The hub joins a gear motor's shaft to a track sprocket made of two discs. All distances run from the face of the retaining ring on the shaft, z = 0, which turns with it.

- Shaft: 4 mm, 3.5 mm over its flat, ending at z = 9.4; the flat starts at z = 1.4.
- Two motor screw heads, 5.7 mm across, sit 8.5 mm off the axis and reach z = 1.05. They stand still.
- Discs, 2 mm thick, at z = 16 to 18 and 46 to 48. Each has an 8 mm hole with two flats 6.6 mm apart. A sleeve of 8 mm bore keeps them apart.
- An M4 x 8 screw with a 1.6 mm thick, 12 mm washer closes the stack from outside.
- The inner disc's screw heads, 5.5 mm across on a 21 mm circle, face the motor.

Stall torque is 0.93 N m, with a track pull of 38 N midway between the discs. The sprocket must come off for service. Quantity: 1,000 a year.

Pushing the hub home against the shaft's ring should place the sprocket, with no measuring. So the motor end is a nose 9 mm across and 2 mm long. It passes between the fixed screw heads with about 1.1 mm a side, and the 14 mm body behind it clears their tops by about 1 mm. That body also leaves 0.75 mm to the inner disc's screw heads.

The 4 mm bore takes in all 9.4 mm of shaft. An M3 set screw at z = 5.6 bears near the middle of the flat and lets go for service.

The shank is 7.7 mm across with two milled flats 6.3 mm apart, which drive both discs. Once the play is taken up, two opposite corners of the flats bear on the disc, with a lever of 2 × √(3.85² − 3.3²) = 4.0 mm between their forces. At stall they carry 930 / 4.0 = about 230 N each, if one disc takes everything. The shank ends 0.4 mm short of the outer disc's face, so the washer clamps the disc and not the hub.

It is turned from 6061-T6 bar in two set-ups, then milled, drilled and tapped.

CAD program (FreeCAD, mm):

```python
"""Sprocket hub. The set screw and the flats face along x."""

import math
import FreeCAD as App
import Part
from FreeCAD import Vector

M2, M3, M4 = 2, 3, 4
PITCH = {M2: 0.4, M3: 0.5, M4: 0.7}
DRILL_POINT, TAP_ROOM = 118, 3  # degrees; pitches drilled beyond a blind thread
LEAD_IN = 0.3  # chamfer at the mouths of the bore and the M4 thread
FRAME_INSIDE = 185
SIDE_T = 2
MOTOR_FACE_X = 89.5
BOSS_H = 2.5
SHAFT_D = 4
SHAFT_RING_T = 0.5
SHAFT_END_PLAY = 0.1
SHAFT_RING_TOP = BOSS_H + SHAFT_END_PLAY + SHAFT_RING_T
DISC_T = 2
WHEEL_GAP = 17
BEARING_FLANGE_T = 0.6
AXLE_BODY_L = 19
WHEEL_W = WHEEL_GAP + 2 * DISC_T
SIDE_OUT_X = FRAME_INSIDE / 2 + SIDE_T
TRACK_X = SIDE_OUT_X + AXLE_BODY_L + BEARING_FLANGE_T + WHEEL_W / 2
SPROCKET_GAP = 28
HUB_D, HUB_CHAMFER = 14, 0.4
HUB_NOSE_D, HUB_NOSE_L = 9, 2  # passes between the motor's screw heads, and stops on the ring that turns with the shaft
HUB_BORE_DEPTH, HUB_DRILL_D, HUB_DRILL_DEPTH, SET_SCREW_Z, HUB_M4_DEPTH = 10.5, 3.8, 11.5, 5.6, 9
DRIVE_HOLE_D, DRIVE_HOLE_AF, DRIVE_PLAY, SHANK_SHORT = 8, 6.6, 0.3, 0.4  # two flats drive the discs
SPROCKET_W = SPROCKET_GAP + 2 * DISC_T
SHANK_L = SPROCKET_W - SHANK_SHORT
HUB_X = MOTOR_FACE_X + SHAFT_RING_TOP
HUB_L = TRACK_X - SPROCKET_W / 2 - HUB_X  # pushed home, the hub puts the sprocket in line with the wheels


def point_depth(d):
    return d / 2 / math.tan(math.radians(DRILL_POINT / 2))


def blind_hole(d, depth, drill, drilled):
    """(radius, depth) of a tapped or reamed hole, from the drill's point to the mouth."""
    return [(0, drilled + point_depth(drill)), (drill / 2, drilled), (drill / 2, depth), (d / 2, depth), (d / 2, LEAD_IN), (d / 2 + LEAD_IN, 0)]


def blind_thread(d, depth):
    return blind_hole(d, depth, d - PITCH[d], depth + TAP_ROOM * PITCH[d])


def from_tip(hole, tip):
    return [(r, tip - z) for r, z in reversed(hole)]


def hub_profile():
    """(radius, z) of the end toward the motor, and of the end toward the discs."""
    c, nose, body, shank, tip = HUB_CHAMFER, HUB_NOSE_D / 2, HUB_D / 2, (DRIVE_HOLE_D - DRIVE_PLAY) / 2, HUB_L + SHANK_L
    return ([(nose - c, 0), (nose, c), (nose, HUB_NOSE_L), (body - c, HUB_NOSE_L), (body, HUB_NOSE_L + c)],
            [(body, HUB_L - c), (body - c, HUB_L), (shank, HUB_L), (shank, tip - c), (shank - c, tip)])


bore = blind_hole(SHAFT_D, HUB_BORE_DEPTH, HUB_DRILL_D, HUB_DRILL_DEPTH)  # 4 H7, for the motor's D shaft
motor_end, disc_end = hub_profile()
profile = bore + motor_end + disc_end + from_tip(blind_thread(M4, HUB_M4_DEPTH), HUB_L + SHANK_L)
points = [Vector(r, 0, z) for r, z in profile]
hub = Part.Face(Part.makePolygon(points + points[:1])).revolve(Vector(0, 0, 0), Vector(0, 0, 1), 360)

flat_x = (DRIVE_HOLE_AF - DRIVE_PLAY) / 2
for x in (flat_x, -flat_x - HUB_D):
    hub = hub.cut(Part.makeBox(HUB_D, 2 * HUB_D, SHANK_L + 1, Vector(x, -HUB_D, HUB_L)))

hub = hub.cut(Part.makeCylinder(M3 / 2, HUB_D, Vector(0, 0, SET_SCREW_Z), Vector(1, 0, 0)))  # tapped M3

result = hub.removeSplitter()
Part.show(result)
```
